Where the flat lead leaves a servo's case, something must protect it from the edge, hold it and keep dust out. The lead has three cores side by side, each 1.1 mm thick. The opening is a notch 4.5 mm wide and 2.4 mm high in a 0.85 mm wall; a flat cover closes its open side after the lead is in. From the wall's inner face on, the cover is hollowed 1.1 mm deep. Inside, a circuit board begins 1.07 mm behind the wall, and outside there is 10 mm of free space. Fuel residue, vibration and repeated bending are normal in service, and 200,000 are needed each year.

A rubber plug with a neck can be threaded on the lead, dropped into the notch and trapped by the cover, without glue. NBR withstands fuel and oil, and it is pressed in a two-plate mould round a loose core that forms the passage.

The neck is 4.8 x 2.7 mm, so the notch squeezes it by 0.3 mm each way and closes the gap to dust. It is 0.95 mm long for the 0.85 mm wall. Inside, a flange 0.9 mm thick fits in front of the board and overlaps the notch by 0.85 mm at each side, which stops the sleeve from being pulled out.

Outside, the sleeve runs on for 6.8 mm and tapers, so the lead bends gradually instead of at the wall. The passage is 3.15 x 0.95 mm, 0.15 mm smaller than the lead each way, and grips it.

CAD program (build123d, mm):

```python
"""Cable sleeve. Origin: the middle of the flange's face that bears inside the end wall."""

import math
from build123d import *

RIM_WALL = 0.85  # the case's wall at the notch
LEAD_D = 1.1
SLEEVE_L, SLEEVE_W, SLEEVE_H, SLEEVE_SHOULDER = 6.8, 4.8, 2.7, 0.2
SLEEVE_FLANGE, SLEEVE_FLANGE_T = 0.7, 0.9
SLEEVE_GRIP = 0.15


def lead_way(length):
    """The passage for the three cores, along x from the sleeve's inner face."""
    with BuildPart() as way:
        with BuildSketch(Plane.YZ.offset(SLEEVE_FLANGE_T)):
            SlotOverall(3 * LEAD_D - SLEEVE_GRIP, LEAD_D - SLEEVE_GRIP)
        extrude(amount=-length)
    return way.part


neck_l = RIM_WALL + 0.1
with BuildPart() as sleeve:
    with BuildSketch(Plane.YZ):
        RectangleRounded(SLEEVE_W + 2 * SLEEVE_FLANGE, SLEEVE_H + 2 * SLEEVE_FLANGE, 0.5)
    extrude(amount=SLEEVE_FLANGE_T)
    with BuildSketch(Plane.YZ):
        Rectangle(SLEEVE_W, SLEEVE_H)
    extrude(amount=-neck_l)
    with BuildSketch(Plane.YZ.offset(-neck_l)):
        RectangleRounded(SLEEVE_W + 2 * SLEEVE_SHOULDER, SLEEVE_H + 2 * SLEEVE_SHOULDER, 0.8)
    extrude(amount=-SLEEVE_L, taper=math.degrees(math.atan(SLEEVE_SHOULDER / SLEEVE_L)))
    add(lead_way(2 * SLEEVE_L), mode=Mode.SUBTRACT)

result = sleeve.part
```
